A robot's forearm is driven from the shoulder by a push-pull link. Design that link.

- Pin centres: 1,000 mm apart, axes parallel.
- Each end turns on a 30 mm pin with two taper roller bearings 30 × 62 × 17.25, backs of the inner rings 19 mm either side of the middle, and a 40 × 62 × 6 lip seal outside each.
- Each end works in a fork with a 58 mm gap, whose inside comes within 60 mm of the pin's axis.
- Load: 13 kN in both directions, reversing at every cycle.
- At full reach, any stretch shows up about 5.6 times larger at the tool.
- Bearings must take fresh grease without being taken apart.
- Oil mist and scale; 1,500 a year.

Stretch matters more than strength here. An I-section in ductile iron, 42 × 68 mm with a 16 mm web, has about 1,790 mm². At 13 kN that is 8 MPa on average across the web's clamping holes. At the holes' edges it is about 3 × 7.3 = 22 MPa, and where a grease way crosses an eye perhaps 50; ductile iron bears well over 100, reversing. The link gives 13,000 × 1,000 / (1,790 × 170,000) = 0.04 mm, or about 0.25 at the tool. Aluminium would give more than twice as much.

Sand casting forms the eyes and the fluted shank together, so there is no weld under a reversing load. Each eye is 96 across, inside the forks' 60 mm radius, and 52 wide, which leaves 3 mm on each side.

From either side a 62 mm seat, 24.25 deep, takes bearing and seal. All seats on one side are bored in one set-up, which keeps the axes parallel. A nipple feeds grease between the two bearings, and old grease leaves under the seals' lips.

The model, in CadQuery:

```python
"""Rear link."""

import math
import cadquery as cq

ARM_LENGTH = 1000  # between the axes of the link's two pins
LEAD_IN = 1  # chamfer of seats and spigots
SNUG = 0.03
DRILL_POINT = 140
BEARING_OUTSIDE, BEARING_WIDTH = 62, 17.25  # 30206
LINK_EYE = 96
LINK_WIDTH = 52
LINK_STACK = 19  # from the link's middle to the back of each inner ring
LINK_SHOULDER = LINK_STACK - BEARING_WIDTH
LINK_WEB = 16
EYE_EDGE = 1.5


def link_casting():
    bar = cq.Sketch().rect(42, 68).vertices().fillet(8)
    link = cq.Workplane("XY").placeSketch(bar).extrude(ARM_LENGTH)

    r, w = LINK_EYE / 2, LINK_WIDTH / 2
    for z, inward in ((0, 1), (ARM_LENGTH, -1)):
        eye = (
            cq.Workplane("XY", origin=(0, 0, z))
            .moveTo(-w, 0)
            .lineTo(-w, r - EYE_EDGE)
            .tangentArcPoint((EYE_EDGE, EYE_EDGE))
            .lineTo(w - EYE_EDGE, r)
            .tangentArcPoint((EYE_EDGE, -EYE_EDGE))
            .lineTo(w, 0)
            .close()
            .revolve(360, (0, 0), (1, 0))
        )
        # the seam between the bar and the eye
        seam = cq.selectors.BoxSelector(
            (-23, -36, z + inward * 30), (23, 36, z + inward * 52), boundingbox=True
        )
        link = link.union(eye).edges(seam).fillet(12)
        link = link.cut(cq.Workplane("YZ", origin=(-30, 0, z)).circle(27).extrude(60))

    # flutes make an I section
    outline = cq.Sketch().rect(40, ARM_LENGTH - 160).vertices().fillet(18)
    flute = (
        cq.Workplane("YZ", origin=(LINK_WEB / 2, 0, ARM_LENGTH / 2))
        .placeSketch(outline)
        .extrude(40 - LINK_WEB / 2)
        .faces("<X")
        .edges()
        .fillet(6)
    )
    return link.cut(flute).cut(flute.mirror("YZ"))


link = link_casting()

# bearing seats
seat_radius = (BEARING_OUTSIDE - SNUG) / 2
for z in (0, ARM_LENGTH):
    seat = (
        cq.Workplane("XY", origin=(0, 0, z))
        .polyline([
            (LINK_SHOULDER, 0),
            (LINK_SHOULDER, seat_radius),
            (LINK_WIDTH / 2 - LEAD_IN, seat_radius),
            (LINK_WIDTH / 2, seat_radius + LEAD_IN),
            (LINK_WIDTH / 2, 0),
        ])
        .close()
        .revolve(360, (0, 0), (1, 0))
    )
    link = link.cut(seat).cut(seat.mirror("YZ"))

# clamping holes
link = (
    link.copyWorkplane(cq.Workplane("YZ", origin=(LINK_WEB / 2, 0, 0)))
    .pushPoints([(0, 110), (0, ARM_LENGTH - 110)])
    .hole(8)
)

# grease goes in between the bearings and out under the seals' lips
point = 1 / math.tan(math.radians(DRILL_POINT / 2))  # depth of the drill point per mm of radius
for z in (0, ARM_LENGTH):
    port = (
        cq.Workplane("XY", origin=(0, LINK_EYE / 2, z))
        .polyline([
            (0, 1),
            (3, 1),
            (3, -8),
            (2.5, -8),
            (2.5, -10),
            (1.5, -10 - point),
            (1.5, -22),
            (0, -22),
        ])
        .close()
        .revolve(360, (0, 0), (0, 1))
    )
    link = link.cut(port)

result = link
```
